- Ties a cable bundle still inside a robot's hollow joint, so that only the coil beyond the joint moves.
- One part serves two joints, with bores of Ø42 and Ø22 mm that are 22 and 27 mm long, each with a 3 mm chamfer at the outer face.
- Datum: the joint's outer face and the wall of its bore.
- Fixing: two M3 threads 10.4 mm apart, their middle 6 mm outside the bore's wall, side by side along it.
- The bundles are Ø13 and Ø6 mm. They must be tied crosswise to the axis, just past the bore's inner end.
- The part is put in from the outer face with the joint assembled.
- Pull on the tie: 20 N.
- Dry and closed in; 800 a year.

The smaller bore decides the shape. The leg runs 1.5 mm off the bore's wall and is 8 mm wide, so its corners lie at √(9.5² + 4²) = 10.3 mm in a bore of 11 mm radius. A 12 mm leg would hit the wall.

The leg reaches 36 mm in from the face, past the longer bore's 27 mm. There it turns into a flag pointing sideways, along which the bundle is tied; a lip at its end keeps the tie on. The flag is 19 mm across in all, so it dips through the Ø22 bore before the foot is pushed out to its threads.

I laser cut it from 2.5 mm S235 with one bend of 2.5 mm inner radius, then zinc it. With 20 N at 34 mm the leg sees 680 / (8 × 2.5² / 6) = 82 MPa, well below yield.

CAD program (FreeCAD, mm):

```python
"""Stub angle. Reaches in through the joint's bore and holds the inner end of the harness' coil, so that nothing moves in the bore.

The joint's outer face is z = 0, and the leg runs down from it. The origin lies midway between the two threads; the bore's wall is at x = 6.
"""

import math

import FreeCAD as App
import Part
from FreeCAD import Vector

CLEAR = {3: 3.4, 4: 4.5, 5: 5.5, 6: 6.6, 8: 9, 10: 11}  # ISO 273
BRACKET_FOOT, BRACKET_HOLES = (9, 19), [(0, 5.2), (0, -5.2)]
BRACKET_T = 2.5
BRACKET_HEEL = 10
STUB_LEG = 36
STUB_LEG_W = 8
STUB_FLAG = (15, 4)
STUB_LIP = (3, 6)


def oblong(size, corner, axis, r):
    """A box whose edges along the axis are rounded."""
    box = Part.makeBox(*size, corner)
    edges = [e for e in box.Edges if e.Curve.Direction.cross(axis).Length < 1e-6]
    return box.makeFillet(r, edges)


def stub_flag(end):
    """The harness is tied along it; the lip keeps the tie on."""
    (length, height), (lip, lip_h) = STUB_FLAG, STUB_LIP
    x = BRACKET_HEEL - BRACKET_T
    flag = oblong((BRACKET_T, STUB_LEG_W / 2 + length - 1, height), Vector(x, 1 - length, -end), Vector(1, 0, 0), 1)
    return flag.fuse(oblong((BRACKET_T, lip, lip_h), Vector(x, -length, -end), Vector(1, 0, 0), 1))


def stub_strip(end):
    """The bent strip, from the middle of the foot to the end of the leg."""
    y = -STUB_LEG_W / 2
    bend = BRACKET_HEEL - r - t

    def at(x, z):
        return Vector(x, y, z)

    def on_bend(radius):
        return at(bend + radius * math.sqrt(0.5), -r + radius * math.sqrt(0.5))

    inner, outer = BRACKET_HEEL - t, BRACKET_HEEL
    bottom = 1 - end
    outline = Part.Wire([
        Part.LineSegment(at(0, 0), at(bend, 0)).toShape(),
        Part.Arc(at(bend, 0), on_bend(r), at(inner, -r)).toShape(),
        Part.LineSegment(at(inner, -r), at(inner, bottom)).toShape(),
        Part.LineSegment(at(inner, bottom), at(outer, bottom)).toShape(),
        Part.LineSegment(at(outer, bottom), at(outer, -r)).toShape(),
        Part.Arc(at(outer, -r), on_bend(r + t), at(bend, t)).toShape(),
        Part.LineSegment(at(bend, t), at(0, t)).toShape(),
        Part.LineSegment(at(0, t), at(0, 0)).toShape(),
    ])
    return Part.Face(outline).extrude(Vector(0, STUB_LEG_W, 0))


t, r = BRACKET_T, BRACKET_T
width, length = BRACKET_FOOT
foot = oblong((width, length, t), Vector(-width / 2, -length / 2, 0), Vector(0, 0, 1), 3)
angle = foot.fuse(stub_strip(STUB_LEG)).fuse(stub_flag(STUB_LEG))
for x, y in BRACKET_HOLES:
    angle = angle.cut(Part.makeCylinder(CLEAR[3] / 2, t + 2, Vector(x, y, -1)))

result = angle.removeSplitter()
Part.show(result)
```
